- Two of these join a drone's leg tube to the pair of side plates that carry its sprung foot.
- Tube: phenolic laminate, 25 mm outside, 1 mm wall. It runs midway between the plates and parallel to them.
- Plates: 2 mm thick, inner faces 39.4 mm apart. At each part both have two 3.4 mm holes, 15.5 mm either side of the tube's axis.
- The two parts sit 19 mm apart along the tube, centre to centre.
- Landing load: 1 kN on each part, square to the tube and in the plane of the plates, with 91 N along the tube.
- The leg tube must come out for replacement, and its wall must not be drilled.
- Dust and dry grass.
- 200 a year.

An undrilled tube that must come out again calls for a grip by friction. The clamp is a ring of 32 mm outside diameter with a 25.1 mm bore, slit 1 mm on one side. Two columns, 39.4 mm high, fill the space between the plates. A bolt through each column ties both plates to the clamp, and the one across the slit also closes it. So no extra pinch screw is needed.

With 1 kN in that bolt, and friction of 0.2 on both halves, the grip is roughly 400 N against 91 N along the tube. At 7 mm thick, the ring spreads the 1 kN side load over 25 × 7 mm, or 5.7 MPa, which the thin wall can bear.

It is milled from 6061-T6 plate as a closed collar and slit last, so the bore is cut round. The long 3.4 mm holes are drilled from both edges to meet in the middle. They leave 1.25 mm of metal beside the bore. Lead-ins of 0.4 mm help the tube in.

The part in FreeCAD (millimetres):

```python
"""Wide tube clamp."""

import math
import FreeCAD as App
import Part
from FreeCAD import Vector

TUBE_D = 25
PLAY = 0.1
CLEAR = {2: 2.4, 2.5: 2.9, 3: 3.4, 4: 4.5}
LEAD_IN = 0.4
CLAMP_W, CLAMP_T, CLAMP_H, WIDE_CLAMP_H, CLAMP_SLIT, CLAMP_BOLT = 37, 7, 16, 19.7, 1, 15.5  # heights from the tube's axis
UP = Vector(0, 0, 1)
DOWN = Vector(0, 0, -1)
REAR = Vector(0, 1, 0)


def drilled(shape, points, way, d, depth):
    return shape.cut([Part.makeCylinder(d / 2, depth, p, way) for p in points])


def lead_in(shape, ways, d):
    for way in ways:
        cone = Part.makeCone(d / 2 + LEAD_IN, d / 2, LEAD_IN, way * (CLAMP_T / 2), way * -1)
        shape = shape.cut(cone)
    return shape


def clamp_body(height):
    """A ring between two columns, which take the bolts."""
    body = Part.makeCylinder(CLAMP_H, CLAMP_T, Vector(0, 0, -CLAMP_T / 2))
    width = CLAMP_W - 2 * CLAMP_BOLT
    columns = []
    for side in (-1, 1):
        corner = Vector(side * CLAMP_BOLT - width / 2, -height, -CLAMP_T / 2)
        column = Part.makeBox(width, 2 * height, CLAMP_T, corner)
        upright = [e for e in column.Edges if abs(e.CenterOfMass.z) < 0.01]
        columns.append(column.makeFillet(1, upright))
    body = body.multiFuse(columns).removeSplitter()

    # the upright edges where the ring meets the columns
    corners = [
        e for e in body.Edges
        if abs(e.CenterOfMass.z) < 0.01
        and abs(math.hypot(e.CenterOfMass.x, e.CenterOfMass.y) - CLAMP_H) < 0.01
    ]
    body = body.makeFillet(1.7, corners)
    return drilled(body, [Vector(0, 0, -CLAMP_T)], UP, TUBE_D + PLAY, 2 * CLAMP_T)


height = WIDE_CLAMP_H

clamp = clamp_body(height)
clamp = clamp.cut(Part.makeBox(CLAMP_W, CLAMP_SLIT, 2 * CLAMP_T, Vector(0, -CLAMP_SLIT / 2, -CLAMP_T)))
clamp = drilled(clamp, [Vector(side * CLAMP_BOLT, -height, 0) for side in (-1, 1)], REAR, CLEAR[3], 2 * height)
clamp = lead_in(clamp, (UP, DOWN), TUBE_D + PLAY)

result = clamp.removeSplitter()
Part.show(result)
```
